A generator set's radiator and charge coolers stand in an upright frame. You are designing its side uprights, one left and one right.

Heights count from the fan's axis, sideways sizes from the end of the cross rails. The sole to stand on is at -888. Two rails, 260 deep and 35 high, are welded to the upright with their backs at -790 and +790, and the upper one ends at +825. On the engine's side the fan shroud is bolted on with M8 at -580, 0 and +580, 35 outboard. On the other side a 40 mm square stay meets the upright at +238, centred 32 outboard.

Hose pressure pushes each upright away from the engine with 1.8 kN at +715. Hot, dusty air. 300 a year.

The upright needs a flat inner face for the rails and a flange on each side, one for the shroud and one for the stay. A channel gives all three from one S235 sheet, 4 mm thick, laser-cut, folded and powder coated after the frame is welded.

The web is 260 wide, like the rails. The flanges point outward and are 60 deep, which holds the stay, reaching from 12 to 52, and the bolts at 35. The length is 1713, from the sole to the top of the upper rail.

Above the stay the hose load has a lever of 477 mm. With a section modulus of about 100 cm³, the stress is 1800 × 477 / 100,000 = 9 MPa.

The three M8 threads are cut in both flanges. Turned round, the same piece then fits the other side.

The part in build123d (millimetres):

```python
"""Pack post. y = 0 is its web's inner face, z = 0 the fan's axis."""

import math
from build123d import *

def about(size, middle=0):
    """The two ends of a size that is centred on a place."""
    return middle - size / 2, middle + size / 2


DECK = 480  # top of the skid
NEAR, FAR = SIDES = (-1, 1)  # the far side mirrors the near one
FAN_Z = 1380
CORE_H = 1280
HEADER_H = 150
COOLER_H = CORE_H + 2 * HEADER_H
PACK_W, PACK_D, PACK_T, PACK_FLANGE, PACK_RAIL_H, PACK_FOOT_T = 1704, 260, 4, 60, 35, 12
PACK_TOP = FAN_Z + COOLER_H / 2 + PACK_RAIL_H
PACK_BOLT_Y = PACK_W / 2 + 35
SHROUD_BOLT_Z = (-580, 0, 580)
X, Y, Z = Vector(1, 0, 0), Vector(0, 1, 0), Vector(0, 0, 1)
CUT = Mode.SUBTRACT


def plane_y(y):
    """A sketch plane with x to the right and z up."""
    return Plane.XZ.offset(-y)


def bosses(places, way, diameter, length, mode=Mode.ADD):
    add([Solid.make_cylinder(diameter / 2, length, Plane(tuple(at), z_dir=way)) for at in places], mode=mode)


def drill(places, way, diameter, depth):
    bosses(places, way, diameter, depth, CUT)


def prism(sketch, axis, limits, mode=Mode.ADD):
    """Extrudes a sketch between two limits; it is drawn in (y, z), (x, z) or (x, y) for the axis X, Y or Z."""
    low, high = sorted(limits)
    plane = Plane.YZ.offset(low) if axis == X else plane_y(low) if axis == Y else Plane.XY.offset(low)
    extrude(plane * sketch, high - low, dir=axis, mode=mode)


def folded(points, t, radius):
    """Section of a bent sheet from the corners of its middle line and the inside radius."""
    ways = [(Vector(b) - Vector(a)).normalized() for a, b in zip(points, points[1:])]
    normals = [Z.cross(way) for way in ways]
    mitres = [normals[0], *((a + b) / (1 + a.dot(b)) for a, b in zip(normals, normals[1:])), normals[-1]]
    turns = [math.copysign(1, a.cross(b).Z) for a, b in zip(ways, ways[1:])]
    with BuildSketch() as sketch:
        with BuildLine():
            faces = {side: [Vector(p) + m * side * t / 2 for p, m in zip(points, mitres)] for side in SIDES}
            for side, face in faces.items():
                FilletPolyline(*face, radius=[radius + t * (turn != side) for turn in turns])
            for end in (0, -1):
                Line(faces[NEAR][end], faces[FAR][end])
        make_face()
    return sketch.sketch


def channel(width, height, t, radius):
    """Section of a folded channel: its back lies on the first axis, its legs reach to the given height, up or down."""
    back = math.copysign(t / 2, height)
    left, right = about(width - t)
    return folded([(left, height), (left, back), (right, back), (right, height)], t, radius)


with BuildPart() as post:
    prism(channel(PACK_D, PACK_FLANGE, PACK_T, PACK_T), Z, (DECK + PACK_FOOT_T - FAN_Z, PACK_TOP - FAN_Z))
    drill([(-PACK_D / 2, PACK_BOLT_Y - PACK_W / 2, z) for z in SHROUD_BOLT_Z], X, 8, PACK_D)

result = post.part
```
